Air for five digits is shared out in a small housing on the cuff of an exercise glove; this part is its lower half and is glued to the cloth. Measure from the middle of its underside, with y toward the fingers. A cover meets it at height 12 with a rim 76 × 42 mm; the cover's two bosses, 4.8 mm across, come down to that height at (−13, 11) and (20.75, 11) and take 2.2 mm screws with 4.2 mm heads, driven from below through 5 mm holes in the cloth. The air distributor, 64 × 10 mm, is centred on (0, −4) with its underside at 7.5. Tubes of 6 mm leave it at height 12: forward at x = −21, −5, 13.5 and 28, and rearward at ±24. The rear one at +24 is the supply hose, which gets tugged; its barb runs from y = −9 to −16. 30,000 a year.

This is a shallow tray with many small locating features, so I mould it in ABS, which also bonds well. Walls and floor are 1.6 mm, and the sides lean 1° so that it leaves the mould.

Two cradles at x = ±17 carry the distributor at 7.5, and their horns hold it sideways. A stop at each end leaves it 0.3 mm.

The rim has half-round notches: 7 mm wide for the four front tubes and 6.4 mm for the rear ones. For the hose a rib stands across the barb with a half bore of 5.6 mm. With its other half in the cover it squeezes the 6 mm hose onto the barb, so the barb doesn't hold alone against a tug.

The screw bosses rise 1.5 mm above the rim, and their recesses centre the cover's bosses. From below, 5 mm wells lead to a 2 mm seat under each screw head. The bosses are 7.8 mm at the foot. Midway between the closest tubes, 14.5 mm apart, that leaves about 0.45 mm to each tube.

CAD program (CadQuery, mm):

```python
"""Manifold base."""

import cadquery as cq

DRAFT = 1
FINE_DRAFT = 0.6  # ribs and bores
SMALL_CLEAR = 2.4
SMALL_BOSS = 4.8
LIFT = 12  # the rim, and the axis of the distributor's tubes, over the underside
HOSE_D = 6
MANIFOLD_L = 76
MANIFOLD_W = 42
MANIFOLD_WALL = 1.6
FRONT_PORTS = (-21, -5, 13.5, 28)  # index to little finger
REAR_PORTS = (-24, 24)  # thumb, supply
FRONT_NOTCH_W, REAR_NOTCH_D = HOSE_D + 1, HOSE_D + 0.4
MANIFOLD_SCREWS = [(sum(pair) / 2, 11) for pair in (FRONT_PORTS[:2], FRONT_PORTS[2:])]  # each midway between two tubes
MANIFOLD_SEAT, DRIVER_D = LIFT - 2, 5  # the screws are reached through holes in the cuff
JAW_D, JAW_T = 5.6, 1.4  # ribs of base and cover that squeeze the main hose on its barb
RAIL_Y = -4
RAIL_L = 64
RAIL_W = 10
RAIL_LOW = 7.5
RAIL_CRADLE_X = 17  # its cradles and pads, clear of the tubes' ends


def manifold_outline(inset=0):
    """The outline at the height of the rim."""
    half, deep = MANIFOLD_L / 2, MANIFOLD_W / 2
    outline = (
        cq.Workplane("XY", origin=(0, 0, LIFT))
        .moveTo(5 - half, -deep)
        .lineTo(half - 5, -deep)
        .threePointArc((half, -2), (half - 4, deep - 5))
        .threePointArc((0, deep), (4 - half, deep - 5))
        .threePointArc((-half, -2), (5 - half, -deep))
        .close()
        .val()
    )
    outline = outline.fillet2D(5, outline.Vertices())
    return outline.offset2D(-inset)[0] if inset else outline


def sunk(outline, end):
    """An outline extruded from the rim down to end, narrowing as it goes."""
    return cq.Workplane("XY").add(outline).toPending().extrude(end - LIFT, taper=DRAFT)


def tube_notches(d, ports, start, end):
    """Round notches along y, at the height of the rim."""
    return (
        cq.Workplane("XZ", origin=(0, start, LIFT))
        .pushPoints([(x, 0) for x in ports])
        .circle(d / 2)
        .extrude(start - end)
    )


def at_screws(z):
    return cq.Workplane("XY", origin=(0, 0, z)).pushPoints(MANIFOLD_SCREWS)


def hose_jaw(root):
    """Half of the clamp on the supply barb, rising from the floor."""
    return (
        cq.Workplane("XY", origin=(REAR_PORTS[1], RAIL_Y - RAIL_W / 2 - 2, root))
        .rect(HOSE_D + 5, JAW_T)
        .extrude(LIFT - root, taper=FINE_DRAFT)
        .cut(tube_notches(JAW_D, REAR_PORTS[1:], RAIL_Y, -MANIFOLD_W / 2))
    )


base = sunk(manifold_outline(), 0).faces("<Z").edges().fillet(1)
base = base.cut(sunk(manifold_outline(MANIFOLD_WALL), MANIFOLD_WALL))

# cradles and end stops of the distributor
for x, width in ((RAIL_CRADLE_X, RAIL_W + 4), (RAIL_L / 2 + 0.9, 6)):
    base = base.union(
        cq.Workplane("XY", origin=(0, RAIL_Y, MANIFOLD_WALL))
        .pushPoints([(-x, 0), (x, 0)])
        .rect(1.4, width)
        .extrude(RAIL_LOW + 2.5 - MANIFOLD_WALL, taper=FINE_DRAFT)
    )
base = base.cut(
    cq.Workplane("XY", origin=(0, RAIL_Y, RAIL_LOW))
    .rect(40, RAIL_W + 0.1)
    .extrude(LIFT - RAIL_LOW, taper=-DRAFT)
)

base = (
    base.union(at_screws(MANIFOLD_WALL).circle(7.8 / 2).extrude(LIFT + 1.5 - MANIFOLD_WALL, taper=FINE_DRAFT))
    .cut(at_screws(LIFT + 1.5).circle((SMALL_BOSS + 0.3) / 2).extrude(-1.5, taper=5))  # locates the cover's boss
    .cut(at_screws(0).circle(DRIVER_D / 2).extrude(MANIFOLD_SEAT, taper=FINE_DRAFT))
    .cut(at_screws(0).circle(SMALL_CLEAR / 2).extrude(LIFT))
)

inside = MANIFOLD_W / 2 - 9
base = (
    base.cut(tube_notches(FRONT_NOTCH_W, FRONT_PORTS, MANIFOLD_W, inside))
    .cut(tube_notches(REAR_NOTCH_D, REAR_PORTS, -inside, -MANIFOLD_W))
    .union(hose_jaw(MANIFOLD_WALL))
)

result = base
```
